A fishing reel's main gear drives the spool pinion and houses the drag washers. Heights count from the gear's underside; mm.

- Pinion: 12 teeth, module 0.8, 20°, profile shift +0.5, tip diameter 11.7, centres 20.4. Its full teeth lie at 0.9 to 6.1 when winding and 4.1 to 9.3 with the spool free; they must stay in mesh.
- Ratio 3.2 to 3.3.
- On assembly the gear slides in, top first, past stub teeth on the pinion's collar.
- Runs loose on an 11.0 sleeve. A 20 friction washer presses on the underside.
- Washers up to 22.8 across stack from height 2. One, at 5.6 to 6.6, must turn with the gear by two ears, 3.7 wide, reaching radius 13.05.
- Housing bore 33, narrowing at height 7.5.
- Torque 5 N m, 5.9 at full drag; clamping 850 N.
- Salt water and grease. 20,000 a year.

With 39 teeth the ratio is 3.25. A profile shift of -0.5 balances the pinion's, so the centres stay at 20.4 mm and the tip diameter is 32.

The tooth force at full drag is 5,900 / 15.6 = 380 N on small teeth in salt water, which points to 420 stainless: turned, milled, hobbed, then hardened to 48 HRC. The bore, 11.08 mm, is ground last, after any distortion.

The gear is 7 mm high. That keeps 5.2 mm of the pinion's teeth in mesh when winding and 2.9 mm with the spool free, 2.1 of it at full depth. A 0.8 mm chamfer on the top tips leads it in past the stubs.

A 23.8 mm recess takes the washers and leaves a 2 mm floor for them to clamp. A slot 4 mm wide and 3 deep, 26.4 end to end, takes the ears; behind it 1 mm remains to the tooth roots. The teeth run the full height, so the hob passes straight through.

CAD program (CadQuery, mm):

```python
"""Main gear."""

from math import acos, cos, degrees, pi, radians, sin, tan
import cadquery as cq

module = 0.8
gear_teeth = 39
shift = 0.5
backlash = 0.06
gear_d = module * (gear_teeth + 2 - 2 * shift)
sleeve_d = 11
gear_h, gear_lead, gear_floor, recess_d, recess_corner, ear_w, ear_r, ear_h = 7, 0.8, 2, 23.8, 0.5, 4, 13.2, 3
gear_bore = sleeve_d + 0.08


def polar(r, angle):
    return (r * cos(radians(angle)), r * sin(radians(angle)))


def involute(teeth, x, tip_d):
    """A spur gear's outline, 20 degrees, with a gap on +X."""
    pitch = module * teeth / 2
    base, root, tip = pitch * cos(radians(20)), pitch - module * (1.25 - x), tip_d / 2
    inv = lambda a: tan(a) - a
    half = lambda r: degrees((pi / 2 + 2 * x * tan(radians(20)) - backlash / module) / teeth + inv(radians(20)) - inv(acos(min(base / r, 1))))
    middle, step = (root + tip) / 2, 360 / teeth
    outline = cq.Workplane("XY").moveTo(*polar(root, step / 2 - half(root)))
    for a in ((k + 0.5) * step for k in range(teeth)):
        outline = (
            outline
            .threePointArc(polar(middle, a - half(middle)), polar(tip, a - half(tip)))
            .threePointArc(polar(tip, a), polar(tip, a + half(tip)))
            .threePointArc(polar(middle, a + half(middle)), polar(root, a + half(root)))
            .lineTo(*polar(root, a + step - half(root)))
        )
    return outline.close()


# leads it in past the pinion's collar
lead = (
    cq.Workplane("XZ")
    .polyline([
        (gear_d / 2 - gear_lead, gear_h),
        (gear_d / 2 + gear_lead, gear_h - 2 * gear_lead),
        (gear_d / 2 + gear_lead, gear_h),
    ])
    .close()
    .revolve(360, (0, 0, 0), (0, 1, 0))
)
bore = cq.Workplane("XY").circle(gear_bore / 2).extrude(gear_h)
recess = (
    cq.Workplane("XY", origin=(0, 0, gear_floor))
    .circle(recess_d / 2)
    .extrude(gear_h - gear_floor)
    .faces("<Z")
    .edges()
    .fillet(recess_corner)
)
ears = cq.Workplane("XY", origin=(0, 0, gear_h)).slot2D(2 * ear_r, ear_w).extrude(-ear_h)

result = (
    involute(gear_teeth, -shift, gear_d)
    .extrude(gear_h)
    .cut(lead)
    .cut(bore)
    .cut(recess)
    .cut(ears)
)
```
